Four of these cross-members tie the ends of a vehicle's hull frame together, low and high at front and rear, so 240 are needed a year, and one piece should serve all four places. It fills the 398 mm between two lengthwise bars; measured from its middle, an M10 screw enters from the end plate at x 0 and M10 screws from the floor or deck at x ±181, all on lines 15 mm from the inner faces of the end plate and of the floor, or of the 2 mm gasket under the deck. M6 screws for a sensor hood come through the end plate at x ±38, 3 mm below the middle line, others for battery keepers or a baffle come from the inboard side at x ±89 and ±113, on the middle line, and all must hold under bullet impacts on the plates and driving shocks.

Screw lines 15 mm in from both plates suggest a 30 mm square bar, which puts every M10 thread on its middle and leaves 10 mm of metal on each side of an M10. In 6061-T6 it weighs 0.94 kg; steel would weigh 2.7 kg. It is sawn to 398 mm, then drilled and tapped in a jig, with no milling.

The three M10 threads run right through. The pair at x ±181 can therefore be entered from the floor side or the deck side, so a low bar and a high bar are the same piece. The long threads also make up for the softer metal.

The M6 threads are blind: 18 mm deep for the hood and 16 mm for the inboard fittings, each with 4 mm more of core hole. Every bar gets all of them, although the front bars use only some and the rear bars none. A few spare holes cost less than keeping several kinds of bar apart.

The part in CadQuery (millimetres):

```python
"""End bar."""

import cadquery as cq

PITCH = {3: 0.5, 4: 0.7, 5: 0.8, 6: 1, 8: 1.25, 10: 1.5, 12: 1.75}
BOTH = (-1, 1)
HULL_W = 470
DECK_Z = 440
ARMOUR = 6
BAR = 30
GASKET = 2
INNER_X = HULL_W / 2 - ARMOUR
FRAME_X = INNER_X - BAR / 2
TOP_Z = DECK_Z - ARMOUR - GASKET - BAR / 2
LID_SCREW_X = 181
DRAWER_X = 101
KEEPER_HOLES = 24
HOOD_EAR_X = 38
HOOD_EAR_Z = 414


def drill_blind(body, face, points, d, depth):
    """A blind thread has four pitches of core hole under it."""
    return (
        body.copyWorkplane(face)
        .pushPoints(points)
        .hole(d, depth)
        .pushPoints(points)
        .hole(d - PITCH[d], depth + 4 * PITCH[d])
    )


END_BAR_L = 2 * FRAME_X - BAR

front = cq.Workplane("XZ", origin=(0, -BAR / 2, 0))
back = cq.Workplane("ZX", origin=(0, BAR / 2, 0))
top = cq.Workplane("XY", origin=(0, 0, BAR / 2))

bar = (
    cq.Workplane("XY")
    .box(END_BAR_L, BAR, BAR)
    .copyWorkplane(front)
    .pushPoints([(0, 0)])
    .hole(10, BAR)
    .copyWorkplane(top)
    .pushPoints([(s * LID_SCREW_X, 0) for s in BOTH])
    .hole(10, BAR)
)
bar = drill_blind(bar, front, [(s * HOOD_EAR_X, HOOD_EAR_Z - TOP_Z) for s in BOTH], 6, 18)
bar = drill_blind(bar, back, [(0, s * DRAWER_X + k * KEEPER_HOLES / 2) for s in BOTH for k in BOTH], 6, 16)

result = bar
```
